- The lower shell of a toy bone that a robot puppy holds at its muzzle by magnets. The tray's floor is the side that meets the muzzle.
- Magnet: a disc, 10 mm across and 3 mm thick, in the middle of the bone and as near the muzzle as is safe. A post on the bone's lid ends 0.05 mm above it and keeps it down.
- Blue band: cemented on the tray's rim, with a lip that reaches 1.2 mm down inside it. Band and lid will follow the tray's outline.
- The whole bone weighs about 11 g and should look like a bone from above. At most 80 × 40 mm, to suit a small hand.
- It must not fit a small-parts cylinder (31.7 mm), and the magnet must never come free, even after drops.
- White; chewed and thrown by children. 200,000 a year.

The magnet decides this part: it must sit close to the outside and stay enclosed for good. I give the tray a floor of 1.3 mm, without any hole, so the magnet pulls through little plastic and can't be pushed out. A ring round it, 10.1 mm inside, keeps it central and gives the cement a wall. The ring ends at 4 mm and the magnet's top lies at 4.3 mm. The lid's post ends 0.05 mm above that, so the magnet can't leave the ring even if its own cement lets go, as long as the cemented joints of band and lid hold. Drop and bite tests on finished bones must still show that they do; if a joint opens, the bone can't be sold until it is made stronger.

The outline is four lobes on an 18 mm shaft, 72.6 mm long and 35 mm wide. It reads as a bone, keeps to the limits and doesn't fit into the small-parts cylinder. The lobes run into the shaft and each other through 3.5 mm radii, so no sharp notch invites a crack.

The walls are about 1.5 mm thick and 5 mm high, which leaves a continuous rim to cement. White ABS bonds well and survives drops. The bottom edge is drawn in by 0.8 mm for the hand, and the open tray leaves a two-part mould without slides.

CAD program (CadQuery, mm):

```python
"""Bone tray."""

import math
import cadquery as cq

GAP = 0.1  # the magnet's play in its ring, on the diameter
DRAFT = 0.7  # degrees
BONE_LOBE, BONE_R, BONE_SHAFT, BONE_BLEND = (26.5, 7.7), 9.8, 18, 3.5
BONE_TRAY = 5
BONE_FLOOR = 1.3
MAGNET = (10, 3)


def sin(a):
    return math.sin(math.radians(a))


def cos(a):
    return math.cos(math.radians(a))


def step(p, length, way):
    return p[0] + length * cos(way), p[1] + length * sin(way)


def way_to(p, q):
    return math.degrees(math.atan2(q[1] - p[1], q[0] - p[0]))


def stud(at, root, tip, d, draft=DRAFT):
    """A round boss, pin or hole along Z, d across at its tip and wider toward its root."""
    length = abs(tip - root)
    cone = cq.Solid.makeCone(d / 2 + length * sin(draft), d / 2, length, cq.Vector(*at, root), cq.Vector(0, 0, tip - root))
    return cq.Workplane(obj=cone)


def bone_outline(inset, z):
    """Four lobes, blended into the shaft and into each other."""
    (x, y), half, reach = BONE_LOBE, BONE_SHAFT / 2, BONE_R + BONE_BLEND
    waist, cleft = (x - math.sqrt(reach**2 - (half + BONE_BLEND - y) ** 2), half + BONE_BLEND), (x + math.sqrt(reach**2 - y**2), 0)
    quarter = [(waist[0], half - inset), step(waist, BONE_BLEND + inset, -55), *[step(BONE_LOBE, BONE_R - inset, a) for a in (way_to(BONE_LOBE, waist), 45, way_to(BONE_LOBE, cleft))]]
    end = [*quarter, (cleft[0] - BONE_BLEND - inset, 0), *[(u, -v) for u, v in reversed(quarter)]]
    outline = cq.Workplane("XY", origin=(0, 0, z)).moveTo(*end[0])
    for way in (1, -1):
        points = [(way * u, way * v) for u, v in end]
        for k in range(0, 10, 2):
            outline = outline.threePointArc(points[k + 1], points[k + 2])
        outline = outline.lineTo(-points[0][0], -points[0][1])
    return outline.wire().val()


def bone(*levels):
    """A solid through outlines: inset, height."""
    return cq.Workplane(obj=cq.Solid.makeLoft([bone_outline(*level) for level in levels], True))


ring = stud((0, 0), 1, MAGNET[1] + 1, MAGNET[0] + 2.4).cut(stud((0, 0), 5, BONE_FLOOR, MAGNET[0] + GAP))

tray = (
    bone((0.8, 0), (0.1, 0.7), (0, BONE_TRAY))
    .cut(bone((1.6, BONE_FLOOR), (1.5, BONE_TRAY)))
    .union(ring)
)

result = tray
```
